A thin cord ties down a folded solar panel during launch. Cord creeps, so a spring has to keep it taut. That spring is your part, four to a satellite and 48 a year.

It lies flat on the outside of the satellite's wall. Take the first of its two M2 fixing threads as datum; the second is 4 mm further back. The cord, 0.3 mm thick, is tied on 25 mm ahead of the first thread and pulls straight away from the wall. When that point has been lifted 2.5 mm it should pull with at least 14 N, and hold this for months. The screws have flat heads 3.5 mm across and 0.6 mm high.

Room: a strip 5.5 mm wide, reaching 2.5 mm to one side of the line through the threads and 3 mm to the other. The folded panel lies 4.8 mm above the wall. It flies in vacuum, so nothing may outgas.

A flat leaf fits under 4.8 mm and pulls at right angles to the wall. I laser it from 0.76 mm spring-hard 301 strip; it needs no bend and no coating.

The leaf tapers from 4.6 mm at the screws to a 3.2 mm round eye with a 1.2 mm hole for the cord. With an effective width of 4.1 mm and 23.3 mm free beyond the screw head, 2.5 mm of lift takes 3 x 190,000 x 0.150 x 2.5 / 23.3³ = 17 N. The clamp gives a little, so I count on 16 N.

At the head's edge the stress is 16 x 23.3 / 0.43 = 870 MPa. The weak section is the first screw hole, where only 2.4 mm of width is left. If the clamped head carried none of the bending there, it would see 16 x 25 / 0.23 = 1,700 MPa, close to the strength of the hardest strip. So the screws must be tight, the strip must be of the hardest temper, and the leaf has to be proof-loaded and left under load before flight.

The laser leaves square edges, and under 16 N and the shaking of launch these can cut through 0.3 mm of cord and let the panel go. So the hole's edges and the eye's rim are rounded to 0.2 mm on both faces and polished after cutting. The rounding runs along the leaf's sides to 3 mm behind the hole's middle, out of the cord's reach. The other edges stay square, since rounding them too would raise the stress at the first screw hole by 10%.

CAD program (FreeCAD, mm):

```python
"""Cord spring. A leaf on the side panel's outside. The cord is tied to its eye while the wing is open, and stays taut as it creeps."""

import math

import FreeCAD as App
import Part
from FreeCAD import Vector

RIB_SIDE_ZS = (-3, 1, 10, 14)
FLEX_T, FLEX_W, FLEX_EYE, FLEX_HOLE, FLEX_L = 0.76, 4.6, 3.2, 1.2, 25  # cord spring, 16 N when its eye is lifted by 2.5
FLEX_ROUND, FLEX_NECK = 0.2, 3  # edges that the cord can touch are rounded and polished, to this far behind its hole's middle
CLEAR = {1.6: 1.8, 2: 2.2, 2.5: 2.7, 3: 3.2, 4: 4.5}


def cut_holes(shape, d, points):
    """Round holes through the leaf's thickness."""
    return shape.cut([Part.makeCylinder(d / 2, FLEX_T + 2, Vector(x, y, -1)) for x, y in points])


def line(a, b):
    """Straight edge between two points in the XY plane."""
    return Part.LineSegment(Vector(*a), Vector(*b)).toShape()


def arc(a, b, c):
    """Arc through three points in the XY plane."""
    return Part.Arc(Vector(*a), Vector(*b), Vector(*c)).toShape()


FLEX_SCREWS = RIB_SIDE_ZS[1] - RIB_SIDE_ZS[0]

# the eye, rounded before the square-edged leaf joins it
neck_x = FLEX_NECK - FLEX_L
eye_r = FLEX_EYE / 2
outline = Part.Wire([
    line((neck_x, -eye_r), (neck_x, eye_r)),
    line((neck_x, eye_r), (-FLEX_L, eye_r)),
    arc((-FLEX_L, eye_r), (-FLEX_L - eye_r, 0), (-FLEX_L, -eye_r)),
    line((-FLEX_L, -eye_r), (neck_x, -eye_r)),
])
eye = Part.Face(outline).extrude(Vector(0, 0, FLEX_T))
eye = cut_holes(eye, FLEX_HOLE, [(-FLEX_L, 0)])
# all edges of the top and bottom, except those at the joint with the leaf
edges = [e for e in eye.Edges if e.BoundBox.ZLength < FLEX_T / 2 and e.CenterOfMass.x < neck_x - 0.01]
eye = eye.makeFillet(FLEX_ROUND, edges)

# the leaf; its round end bulges slightly past the start of the tapered sides
r = FLEX_W / 2
taper = math.atan2(r - eye_r, -neck_x)
mid_x, mid_y = -r * math.sin(taper), r * math.cos(taper)
end_x, end_y = -r * math.sin(2 * taper), r * math.cos(2 * taper)
outline = Part.Wire([
    arc((FLEX_SCREWS, -r), (FLEX_SCREWS + r, 0), (FLEX_SCREWS, r)),
    line((FLEX_SCREWS, r), (0, r)),
    arc((0, r), (mid_x, mid_y), (end_x, end_y)),
    line((end_x, end_y), (neck_x, eye_r)),
    line((neck_x, eye_r), (neck_x, -eye_r)),
    line((neck_x, -eye_r), (end_x, -end_y)),
    arc((end_x, -end_y), (mid_x, -mid_y), (0, -r)),
    line((0, -r), (FLEX_SCREWS, -r)),
])
leaf = Part.Face(outline).extrude(Vector(0, 0, FLEX_T))
leaf = cut_holes(leaf, CLEAR[2], [(0, 0), (FLEX_SCREWS, 0)])

result = eye.fuse(leaf).removeSplitter()
Part.show(result)
```
